Each front foot of a palletizing station screws into a short tube that sticks out from the end of the frame's cross beam. This part ties that tube to the beam's end, one at each end of the tube.

Measured from the line where the beam's end face meets the frame's underside:
- the end face is a 3 mm steel plate, 160 high;
- the tube lies against it, flush below, and is 100 wide, 50 high, with a 2.5 mm wall; each of its ends stops 6 mm short of the plate's upright edge;
- the foot's stem stands 55 mm out from the end face.

The foot pushes up with as much as 5 kN when the arm stops hard. The tube's ends are open and must be closed against dirt and washing water. People walk past, so nothing may stand out beyond the tube's far side or the plate's upright edges. All neighbours are mild steel, welded and coated together. The station needs four, which makes 1,200 a year.

The foot's 5 kN acts 55 mm out, which makes 275 Nm at the beam's end. Through the 50 mm high tube alone, that would pull on the 3 mm end plate with 5.5 kN. In a gusset over the full 160 mm, pull and push act two thirds of that height apart, 107 mm, which brings the pull down to about 2.6 kN for the pair.

So it is a flat plate of 6 mm S235 with four corners: 160 high at the beam, falling in a straight line to 50 at the tube's far edge. Two of them have a section modulus of 2 × 6 × 160² / 6 = 51,200 mm³, and the stress at the root is about 5 MPa.

The lower part covers the tube's whole 100 × 50 end, so the same piece closes it and no separate cap is needed. Its 6 mm fill the step at the tube's end, so it finishes flush with the end plate's upright edge. The plate has no bends or holes and is the same from both sides, so one laser-cut shape serves all four places.

The model, in build123d:

```python
"""Toe gusset."""

from build123d import *

BEAM_H = 160
TOE_W = 100
TOE_H = 50
GUSSET_T = 6


def outline(points, plane=Plane.XY):
    """A face through corners (x, y); a third number is that corner's radius."""
    face = Face(Wire.make_polygon([p[:2] for p in points]))
    for radius in {p[2] for p in points if len(p) > 2}:
        corners = [Vector(*p[:2]) for p in points if p[2:] == (radius,)]
        face = face.fillet_2d(radius, [v for v in face.vertices() if any((Vector(v) - c).length < 1e-6 for c in corners)])
    return plane * (face if face.normal_at().Z > 0 else -face)


def drill(holes):
    add([hole.solid() for hole in holes], mode=Mode.SUBTRACT)


corners = [(0, 0), (TOE_W, 0), (TOE_W, TOE_H), (0, BEAM_H)]
t = GUSSET_T
holes = ()
windows = ()

with BuildPart() as p:
    extrude(corners if isinstance(corners, Face) else outline(corners), t)
    for window in windows:
        extrude(window, t, mode=Mode.SUBTRACT)
    if holes:
        drill(holes)

result = p.part
```
